An inductive sensor on a fixed frame must switch on only when the deck above it is nearly at the top of its 14 mm stroke. Please design the target that hangs from the deck. One per machine, 400 a year.

Datum: the deck's underside, level with the sensor's middle; x points away from the sensor's face, z up, in mm. Two M6 screws come down through the deck at x 12, y ±15, and nothing can be reached from below once the deck is on. The sensor is 12 wide and looks along +x. Its active zone lies between z −49 and −61 with the deck down, and between −63 and −75 with it up. It needs steel 1 mm from its face to switch, and none there to release. The deck's skirt is at x 29.

The target carries no load. Dry, dusty air.

The sensor must see nothing below and steel above, so the target is a hanging plate with a window and a bar under it. It is 1.5 mm DC01, laser cut, bent once and powder coated, as it carries only itself.

The plate hangs 1 mm from the sensor, 48 wide and 78 deep. The window runs from z −41 to −66 and is 20 wide, so with the deck down the whole active zone looks through it, with 4 mm to spare on each side. The bar from −66 to −78 comes before the sensor near the top of the stroke.

At the top a flange turns away from the sensor and lies against the deck, ending 7 mm short of the skirt. It has clinch nuts for the two M6 screws, since no spanner can get in from below. Their centres lie 9 mm from the flange's side edges, as an M6 clinch nut needs about 8.6, or the edge bulges and the nut holds less. That sets the target's width: at 44 wide they would have only 7 mm.

The model, in FreeCAD:

```python
"""Up flag. Its x starts at the plate's face, which is x 1 in the brief; y and z are the brief's."""

import math
import FreeCAD as App
import Part
from FreeCAD import Vector

THIN = 1.5
CLINCH = {3: (4.2, 6.3, 1.5), 4: (5.4, 7.9, 2), 5: (6.4, 8.7, 2), 6: (8.7, 11, 4)}  # self-clinching nuts: hole, body, height
UP_Y, UP_FLAG_X, UP_SCREW_X, UP_SCREW_PITCH = -40, 166, 177, 30
UP_FLAG, UP_FLAG_WINDOW = (48, 78, 21), (20, 25, 53.5)  # width, drop, flange; width, height, middle below the deck

UP_SCREWS = [(UP_SCREW_X, UP_Y + k * UP_SCREW_PITCH / 2) for k in (1, -1)]


def make_up_flag():  # the bar under its window covers half of the sensor's active zone 3 mm below the top of the stroke
    width, drop, flange = UP_FLAG
    half = width / 2

    # side profile: the plate, the bend and the flange
    def point(x, z):
        return Vector(x, -half, z)

    def bend(radius, start, end):
        d = radius / math.sqrt(2)
        return Part.Arc(start, point(2 * THIN - d, -2 * THIN + d), end).toShape()

    def line(start, end):
        return Part.LineSegment(start, end).toShape()

    outer = [point(0, -drop), point(0, -2 * THIN), point(2 * THIN, 0), point(flange, 0)]
    inner = [point(flange, -THIN), point(2 * THIN, -THIN), point(THIN, -2 * THIN), point(THIN, -drop)]
    profile = Part.Wire([
        line(outer[0], outer[1]),
        bend(2 * THIN, outer[1], outer[2]),
        line(outer[2], outer[3]),
        line(outer[3], inner[0]),
        line(inner[0], inner[1]),
        bend(THIN, inner[1], inner[2]),
        line(inner[2], inner[3]),
        line(inner[3], outer[0]),
    ])
    flag = Part.Face(profile).extrude(Vector(0, width, 0))

    # rounded corners of the plate and of the flange
    short = [e for e in flag.Edges if abs(e.Length - THIN) < 0.01]
    flag = flag.makeFillet(4, [e for e in short if abs(e.CenterOfMass.z + drop) < 0.01])
    short = [e for e in flag.Edges if abs(e.Length - THIN) < 0.01]
    flag = flag.makeFillet(3, [e for e in short if abs(e.CenterOfMass.x - flange) < 0.01])

    # window
    w, h, middle = UP_FLAG_WINDOW
    window = Part.makeBox(THIN + 2, w, h, Vector(-1, -w / 2, -middle - h / 2))
    window = window.makeFillet(3, [e for e in window.Edges if e.BoundBox.XLength > 1])

    # holes for the clinch nuts
    holes = [
        Part.makeCylinder(CLINCH[6][0] / 2, THIN + 2, Vector(x - UP_FLAG_X, y - UP_Y, -THIN - 1))
        for x, y in UP_SCREWS
    ]
    return flag.cut([window] + holes)


result = make_up_flag()
Part.show(result)
```
